- Holds a small junction board under a hatch in the steel base of a motion platform, and supports the hatch.
- Datum: centre of the hatchway, on the underside of the base plate, 34.9 mm above the floor. Nothing may touch the floor.
- Hatchway: 223.2 × 67.2 mm. The hatch lies flush in it, with its underside level with the plate's underside. It has countersunk M5 holes at x ±103, y ±20.
- Board: 164 × 50 × 1.6 mm, with 3.2 mm holes at x 0 and ±77, y ±20, on 5 mm spacers. It lies face up and needs 22 mm free above it for plugs and bending leads.
- Leads arrive under the plate from both long sides.
- Indoor, some dust.
- 60 a year.

The height is the tight dimension. Spacer, board and leads take 5 + 1.6 + 22 = 28.6 mm of the 34.9 mm available. A hat of 3.04 mm DC01 sheet, 32.9 mm high, holds them and still clears the floor by 2 mm.

Laser cutting and four folds suit 60 a year and need no tool of their own. The two long sides stay open, so leads enter without holes or grommets.

The floor is 176 mm wide between the walls, which clears the 164 mm board. The flanges reach 250 mm overall. That puts 13 mm under the plate at each end for welding, while the inner part carries the hatch.

The sheet is thick enough to tap directly: six turns of M3 for the board and nearly four of M5 for the hatch. Both sets are tapped after welding.

The model, in FreeCAD:

```python
"""Board tray. A hat of sheet: the board stands on its floor, and the hatch lies on its flanges.

z = 0 is the underside of the tray's floor; the brief's datum lies 32.9 mm above it, at z = TRAY_H.
"""

import FreeCAD as App
import Part
from FreeCAD import Vector

STRIP_H = 34.925
TRAY_L, TRAY_W, TRAY_ROOM, TRAY_T, TRAY_BEND, TRAY_Z = 250, 70, 176, 3.04, 3.2, 2
TRAY_H = STRIP_H - TRAY_Z
HATCH_SCREWS = [(x, y) for x in (-103, 103) for y in (-20, 20)]
BOARD_HOLES = [(x, y) for x in (-77, 0, 77) for y in (-20, 20)]


def bore(x, y, z, d, depth):
    """A round hole into the level face at z."""
    return Part.makeCylinder(d / 2, depth, Vector(x, y, z - depth))


def fillet_bends(shape, corners, radius):
    """Round the edges along y that pass through the (x, z) corners, on both sides of the tray."""
    points = [Vector(side * x, 0, z) for x, z in corners for side in (-1, 1)]
    edges = [e for e in shape.Edges if any(e.CenterOfMass.distanceToPoint(p) < 0.01 for p in points)]
    return shape.makeFillet(radius, edges)


inner, outer = TRAY_ROOM / 2, TRAY_ROOM / 2 + TRAY_T  # the two faces of a wall
flange = TRAY_H - TRAY_T  # underside of the flanges

half = [(outer, 0), (outer, flange), (TRAY_L / 2, flange), (TRAY_L / 2, TRAY_H), (inner, TRAY_H), (inner, TRAY_T)]
outline = half + [(-x, z) for x, z in reversed(half)]
points = [Vector(x, -TRAY_W / 2, z) for x, z in outline]
profile = Part.Face(Part.makePolygon(points + points[:1]))
tray = profile.extrude(Vector(0, TRAY_W, 0))

tray = fillet_bends(tray, [(inner, TRAY_T), (outer, flange)], TRAY_BEND)
tray = fillet_bends(tray, [(outer, 0), (inner, TRAY_H)], TRAY_BEND + TRAY_T)

holes = []
for size, z, spots in ((3, TRAY_T, BOARD_HOLES), (5, TRAY_H, HATCH_SCREWS)):
    holes += [bore(x, y, z, size, TRAY_T) for x, y in spots]

result = tray.cut(holes)
Part.show(result)
```
